Please design the touch guard for a bare stretch of live busbar in a 400 V cabinet.

Take the middle of the bar's front edge as datum. The copper reaches 2.5 mm to either side and runs back 15 mm, or 12 mm on the smaller bar; both sizes must fit. Bar tolerance is 0.1 mm and corners are sharp to 0.5 mm radius. Behind the rear edge 10 mm is free. Neighbouring bars stand 40 mm to each side, and 25 mm must stay open between guards.

The supports are 232 mm apart and already hold the bar, so the guard goes on from the front, by hand, and comes off again, only with the busbar dead. Starting it may take 70 N and removal 120 N; a 30 N tug at one end must not free it. No 1.5 mm wire may get in along its length.

The copper runs at 70 °C. UL 94 V-0 applies. We need 100,000 a year, with other lengths to follow.

Since the bar cannot be threaded through, the guard is a C that snaps over the front edge and closes behind the rear one. Heat-modified rigid PVC, extruded and sawn to 230 mm, gives any later length from the same die.

The slit is 0.8 mm, narrower than the wire. Each lip must move 2.1 mm to pass the copper. Over 16.05 mm, a 1.2 mm leg then strains by 1.5% at most, for seconds only. The 1.8 mm spine keeps most of the bending in the legs.

Mouth slopes of 40 degrees spread the lips with less push than 45 degrees would. The shoulders slope 15 degrees toward the mouth, so they hold against a tug but cam open once both legs are spread at one end.

A centred 15 mm bar has 0.2 to 0.5 mm of side play, depending on its corners, so the legs normally rest unstressed and warm creep does not loosen the hold. The 12 mm bar sits 3 mm looser. Hand forces, the wire and heat life need testing.

The part in FreeCAD (millimetres):

```python
"""Cover.

The origin is on the outer face of the spine, midway between the legs, at one end.
X points to the front and Y runs along the bar. The brief's datum, the middle of the
bar's front edge, lies at X = -1.8 when the bar touches the spine.
"""

from math import radians, sin, tan

import FreeCAD as App
import Part
from FreeCAD import Vector

BAR_WIDTH = 15
SIDE_PLAY = 0.6  # of the bar between spine and shoulders
LENGTH = 230
HEIGHT = 9.2  # at the back of the spine, before its corners are rounded
SPINE = 1.8
LEG = 1.2
SLIT = 0.8  # between the lips at rest
CREST = 0.7  # width of a lip at the slit
CHAMFER = 0.7  # in the corner between a leg and its lip
LEAN = 2  # degrees that each leg leans in
RAKE = 15  # degrees that a lip's flat shoulder slopes toward the mouth, so that the cover peels off
LEAD_IN = 40  # degrees between each slope of the mouth and the push, alike on both lips
INNER_RADIUS = 0.7
OUTER_RADIUS = 2.5
TIP_RADIUS = 0.6
CREST_RADIUS = 0.4
LEAD_IN_RADIUS = 1  # eases each slope into its crest, where the legs press hardest


def outside(x):
    """Height of a leg's outer face over the middle plane."""
    return HEIGHT / 2 + x * tan(radians(LEAN))


SHOULDER_X = -(SPINE + BAR_WIDTH + SIDE_PLAY)
SHOULDER_Z = outside(SHOULDER_X) - LEG - CHAMFER
CHAMFER_X = SHOULDER_X + CHAMFER
CREST_X = SHOULDER_X - (SHOULDER_Z - SLIT / 2) * tan(radians(RAKE))
SLOPE_X = CREST_X - CREST
TIP_X = SLOPE_X - (outside(SLOPE_X) - SLIT / 2) / (tan(radians(LEAD_IN)) + tan(radians(LEAN)))
UPPER_HALF = [
    (0, outside(0), OUTER_RADIUS),
    (TIP_X, outside(TIP_X), TIP_RADIUS),
    (SLOPE_X, SLIT / 2, LEAD_IN_RADIUS),
    (CREST_X, SLIT / 2, CREST_RADIUS),
    (SHOULDER_X, SHOULDER_Z, INNER_RADIUS),
    (CHAMFER_X, outside(CHAMFER_X) - LEG, INNER_RADIUS),
    (-SPINE, outside(-SPINE) - LEG, INNER_RADIUS),
]
SECTION = UPPER_HALF + [(x, -z, radius) for x, z, radius in reversed(UPPER_HALF)]


def rounded_wire(section):
    """Closed wire in the XZ plane through (x, z, radius) corners."""
    points = [Vector(x, 0, z) for x, z, _ in section]
    arcs = []
    for i, (_, _, radius) in enumerate(section):
        corner = points[i]
        back = (points[i - 1] - corner).normalize()
        ahead = (points[(i + 1) % len(points)] - corner).normalize()
        inward = (back + ahead).normalize()
        half_angle = back.getAngle(ahead) / 2
        setback = radius / tan(half_angle)
        middle = corner + inward * (radius / sin(half_angle) - radius)
        arcs.append((corner + back * setback, middle, corner + ahead * setback))

    edges = []
    for i, (start, middle, end) in enumerate(arcs):
        edges.append(Part.LineSegment(arcs[i - 1][2], start).toShape())
        edges.append(Part.Arc(start, middle, end).toShape())
    return Part.Wire(edges)


section = Part.Face(rounded_wire(SECTION))
cover = section.extrude(Vector(0, LENGTH, 0))

result = cover
Part.show(result)
```
